We need the tube that holds a motor's stator and leads its heat to the air. Measure z from its front face, angles from the harness side, anticlockwise as seen from behind.

The stator is a steel stack, 160.25 ±0.06 mm across and 100.1 mm long, with its front at z 27. It must stay tight at 100 °C against 60 N m. A 4 mm pin at radius 77.7, 0°, reaches 6 mm into it for clocking. Resin is poured round the winding later.

End pieces meet the tube at z 0 and z 173. Each has a 163.9 mm register up to 7 mm long with an O-ring, four M8 screws (187 mm circle, 29.5° and every 90°, entering up to 16 mm) and a 5 mm dowel at radius 90: 63° in front, 243° behind.

Four M12 screws with 24 mm washers, on a 200 mm circle at 45° and every 90°, are tightened from behind, along the tube. Room is 200 mm square. Yearly need: 1,500.

A constant outside with a tool channel at each corner suits an extrusion, and 6063 conducts heat well. The section is 180 mm across its flats. The channels lie at a radius of 87.5 mm, 0.5 mm inside the washers' edge.

The stator seat is bored to 160 mm, which makes the fit 0.25 mm tight. Heating the tube to 150 °C opens it by 160 x 23e-6 x 130 = 0.48 mm, so the stack drops in. At 100 °C the smallest stack keeps 0.19 - 80 x 0.0018 = 0.05 mm of grip in a bore of exactly 160 mm, and 0.02 mm if the bore is 0.03 mm wider. With the largest stack, a rigid one would stretch the tube to 0.31/160 x 69,000 = 134 MPa on average. The stack's yoke, about 9 mm of steel inside a mean wall of 12 mm, takes up a third of that and leaves 134 x 9 x 200/(9 x 200 + 12 x 69) = 92 MPa. At the channels, where the wall is only 7.5 mm, this becomes 92 x 12/7.5 = 147 MPa. The extrusion must therefore be in temper T6, which yields at 160 MPa or more; T5 would yield there.

The extruded bore is 156 mm, which leaves a 2 mm shoulder as the stack's stop. A rib in that bore gives metal round the pin's hole. Behind the stack the bore opens to 161 mm. Both mouths are 164 mm, with a lead-in for the O-rings, and the M8 threads are 20 mm deep.

The model, in build123d:

```python
"""Housing: z = 0 at its front face, x toward the harness. HOUSING_END and STACK_AT are measured from the motor's mounting face, FLANGE_T ahead of that."""

import math
from build123d import *

FRAME = 180
FLAT = 104
CHANNEL_R, CHANNEL_FOOT = 87.5, 55  # room for an ISO 7089 washer, 24 across, under each mounting screw
EDGE_R, CHANNEL_FILLET = 3.5, 8
FLANGE_T = 19
HOUSING_END = 192
TIE_PCD, TIE_ANGLE = 187, 29.5
TIE_TAP = 20
LOBE_PCD, LOBE_ANGLE = 180, 63  # dowels
DOWEL_D = 5
DOWEL_L = 12
REGISTER_D = 164
REGISTER_L = 7
PITCH = {3: 0.5, 4: 0.7, 5: 0.8, 6: 1, 8: 1.25}
STACK_AT = 46
STACK_L = 100
STATOR_SHEET = 0.35
STATOR_COUNT = round(STACK_L / STATOR_SHEET)
STATOR_L = STATOR_COUNT * STATOR_SHEET
STATOR_D = 160
STOP_D = 156
STATOR_LEAD_D = 161
PIN_R = 77.7
PIN_D = 4
PIN_RIB_R = 74.5
PIN_RIB_W = 10
CAP_T = 3


def polar(radius, angle):
    return radius * math.cos(math.radians(angle)), radius * math.sin(math.radians(angle))


def circle_of(pcd, count, first=0):
    return [polar(pcd / 2, first + 360 * k / count) for k in range(count)]


def turn_by(point, angle):
    c, s = polar(1, angle)
    return point[0] * c - point[1] * s, point[0] * s + point[1] * c


def slope(depth, angle):
    return depth * math.tan(math.radians(angle))


def chamfered(contour):
    """The contour's corners, with each chamfer as two points; a rounded corner keeps its third number."""
    points = []
    for k, (r, z, *size) in enumerate(contour):
        if not size or size[0] < 0:
            points.append((r, z, *size))
            continue
        for other in (contour[k - 1], contour[(k + 1) % len(contour)]):
            step = size[0] / math.dist((r, z), other[:2])
            points.append((r + (other[0] - r) * step, z + (other[1] - z) * step))
    return points


def section(*contours):
    """Half of a turned shape, closed, ready to revolve about z."""
    points = chamfered([p for contour in contours for p in contour])
    with BuildSketch(Plane.XZ) as half:
        Polygon(*(p[:2] for p in points), align=None)
        for r, z, size in (p for p in points if len(p) == 3):
            fillet(half.vertices().sort_by_distance((r, z))[0], -size)
    return half.sketch


def tapped(size, depth):
    """A blind tapped hole below z = 0: the thread at its major diameter, then the drilled room under it."""
    core, drilled = (size - PITCH[size]) / 2, depth + 3 * PITCH[size]
    return revolve(section([(0, 0), (size / 2, 0), (size / 2, -depth), (core, -depth), (core, -drilled), (0, -drilled - slope(core, 20))]), Axis.Z, mode=Mode.PRIVATE)


def spots(points, z, way=1):
    """Places for holes in a face at z that looks to the rear (1) or to the front (-1)."""
    return [Location(Plane((x, y, z), x_dir=(1, 0, 0), z_dir=(0, 0, way))) for x, y in points]


TIES = circle_of(TIE_PCD, 4, TIE_ANGLE)
LOBES = circle_of(LOBE_PCD, 4, LOBE_ANGLE)
FRONT_DOWEL, REAR_DOWEL = LOBES[0], LOBES[2]
STATOR_PIN = (PIN_R, 0)
HOUSING_L = HOUSING_END - FLANGE_T


def body_outline(z=0, inset=0):
    """The body's section: four flats, and a channel at each corner for the tool that bolts the motor on."""
    foot = (math.sqrt(CHANNEL_R**2 - CHANNEL_FOOT**2), CHANNEL_FOOT)
    with BuildSketch(Plane.XY.offset(z)) as outline:
        with BuildLine():
            for a in range(0, 360, 90):
                Polyline(*(turn_by(p, a) for p in ((foot[0], -foot[1]), (FRAME / 2, -FLAT / 2), (FRAME / 2, FLAT / 2), foot)))
                ThreePointArc(turn_by(foot, a), polar(CHANNEL_R, a + 45), turn_by(foot[::-1], a))
        make_face()
        fillet([v for v in outline.vertices() if math.hypot(v.X, v.Y) < CHANNEL_R + 1], CHANNEL_FILLET)
        fillet([v for v in outline.vertices() if max(abs(v.X), abs(v.Y)) > FRAME / 2 - 0.01], EDGE_R)
        if inset:
            offset(amount=-inset)
    return outline.sketch


MOUTH = REGISTER_L + 1
STATOR_STOP = STACK_AT - FLANGE_T
HOUSING_FRONT = [(REGISTER_D / 2 + 0.8, 0), (REGISTER_D / 2, 1.4), (REGISTER_D / 2, MOUTH), (PIN_RIB_R - 0.5, MOUTH)]
STATOR_SEAT = [(STATOR_D / 2, STATOR_STOP), (STATOR_D / 2, STATOR_STOP + STATOR_L + 1)]
HOUSING_REAR = [(STATOR_LEAD_D / 2, STATOR_STOP + STATOR_L + CAP_T), (STATOR_LEAD_D / 2, HOUSING_L - MOUTH), *[(r, HOUSING_L - z) for r, z in HOUSING_FRONT[2::-1]]]


def housing_profile():
    """As extruded: a rib in the bore gives the metal for the stator pin's reamed hole"""
    with BuildSketch() as profile:
        add(body_outline())
        Circle(STOP_D / 2, mode=Mode.SUBTRACT)
        with Locations((PIN_RIB_R, 0)):
            RectangleRounded(PIN_RIB_W, PIN_RIB_W, 2, align=(Align.MIN, Align.CENTER))
        fillet(profile.vertices().filter_by_position(Axis.X, PIN_RIB_R + 2.5, STOP_D / 2).filter_by_position(Axis.Y, -PIN_RIB_W, PIN_RIB_W), 1)
    return profile.sketch


with BuildPart() as housing:
    extrude(housing_profile(), HOUSING_L)
    revolve(section(HOUSING_FRONT, [(0, MOUTH), (0, 0)]), Axis.Z, mode=Mode.SUBTRACT)
    revolve(section(STATOR_SEAT, HOUSING_REAR, [(0, HOUSING_L), (0, STATOR_STOP)]), Axis.Z, mode=Mode.SUBTRACT)
    with Locations(*spots([STATOR_PIN], MOUTH, -1)):
        Hole(PIN_D / 2, STATOR_STOP - MOUTH)
    for z, way, dowel in ((0, -1, FRONT_DOWEL), (HOUSING_L, 1, REAR_DOWEL)):
        with Locations(*spots(TIES, z, way)):
            add(tapped(8, TIE_TAP), mode=Mode.SUBTRACT)
        with Locations(*spots([dowel], z, way)):
            Hole(DOWEL_D / 2, DOWEL_L / 2)

result = housing.part
```
